- Closes the radio gap along the long sides of a network port's mouth, between metal cage, bracket and plugged module.
- Datum: the front edge of the cage wall, which is 0.25 mm thick and flat over about 18 mm.
- Outside the wall, the edge of the bracket's window runs parallel to it at 0.425 mm, from 4.4 to 5.26 mm behind the datum.
- Inside, the module's metal shell is 0.15 mm from the wall when centred, and anywhere from 0 to 0.3 mm in use.
- Modules slide in and out past it by hand; the bracket is slid over it once, from the front.
- Small holes in the wall begin 8.5 mm behind the datum and stay open.
- Dry indoor air, 0 to 45 °C at the inlet. 40,000 a year.

The spring must touch on both sides of the wall, so one strip folds round the wall's front edge and has fingers outside and inside. It is phosphor bronze, 0.05 mm, nickel-plated, from a progressive die. A 2 mm band on the wall gives room for spot welds.

Six fingers at 2.75 mm pitch, parted by 0.25 mm slits, let each follow its own stretch of gap. The strip is 16.25 mm wide and stays on the flat of the wall. The crests sit 4.8 mm back, at the middle of the bracket's thickness, and the tips return to the wall so that nothing catches in either direction.

The inner crest stands about 0.32 mm off the wall, so it still touches a module lying 0.3 mm away. An outer crest 0.41 mm off would stop 0.01 mm short of the window's edge and leave that gap open. It therefore stands about 0.6 mm off the wall (`EMI_OUT` 0.67), so that the window's edge presses it in by about 0.17 mm. That contact is still to be tested.

The part in CadQuery (millimetres):

```python
"""Wide EMI spring."""

import math

import cadquery as cq

CAGE_T = 0.25
EMI_T, EMI_BAND, EMI_CREST, EMI_TIP, EMI_OUT, EMI_IN, EMI_SLIT = 0.05, 2, 4.8, 7.6, 0.67, 0.3, 0.25
WIDE_SPRING = (6, 2.75)


def folded(line, thickness):
    """The section of a bent strip, from its middle line: an end, bends (x, y, inside radius), an end."""
    points = [cq.Vector(*c[:2]) for c in line]
    directions = [(q - p).normalized() for p, q in zip(points, points[1:])]
    normals = [cq.Vector(-d.y, d.x) for d in directions]

    # points of the middle line with their normals: an end, three points for each bend, an end
    stations = [(points[0], normals[0])]
    for i in range(1, len(line) - 1):
        radius = line[i][2] + thickness / 2
        before, after = directions[i - 1], directions[i]
        turn = math.atan2(before.cross(after).z, before.dot(after))  # positive to the left
        setback = radius * math.tan(abs(turn) / 2)
        middle = (normals[i - 1] + normals[i]).normalized()
        rise = math.copysign(radius / math.cos(turn / 2) - radius, turn)
        stations += [
            (points[i] - before * setback, normals[i - 1]),
            (points[i] + middle * rise, middle),
            (points[i] + after * setback, normals[i]),
        ]
    stations.append((points[-1], normals[-1]))

    left = [(p + n * (thickness / 2)).toTuple()[:2] for p, n in stations]
    right = [(p - n * (thickness / 2)).toTuple()[:2] for p, n in reversed(stations)]

    section = cq.Workplane("XZ").moveTo(*left[0])
    for side in (left, right):
        if side is right:
            section = section.lineTo(*side[0])
        for i in range(1, len(side) - 1, 3):
            section = section.lineTo(*side[i]).threePointArc(side[i + 1], side[i + 2])
        section = section.lineTo(*side[-1])
    return section.close()


EMI_Z = (CAGE_T + EMI_T) / 2
EMI_LINE = [(EMI_TIP, EMI_Z), (EMI_CREST, EMI_Z + EMI_OUT, 4), (EMI_BAND + 0.2, EMI_Z, 1), (-EMI_T / 2, EMI_Z, 2 * EMI_T),
            (-EMI_T / 2, -EMI_Z, 2 * EMI_T), (EMI_BAND + 0.2, -EMI_Z, 1), (EMI_CREST, -EMI_Z - EMI_IN, 4), (EMI_TIP, -EMI_Z)]


def make_emi_spring(fingers, pitch):
    spring = folded(EMI_LINE, EMI_T).extrude((fingers * pitch - EMI_SLIT) / 2, both=True)
    slits = (
        cq.Workplane("XY", origin=(EMI_BAND, 0, 0))
        .rarray(1, pitch, 1, fingers - 1)
        .box(EMI_TIP, EMI_SLIT, 2, centered=(False, True, True))
    )
    return spring.cut(slits)


result = make_emi_spring(*WIDE_SPRING)
```
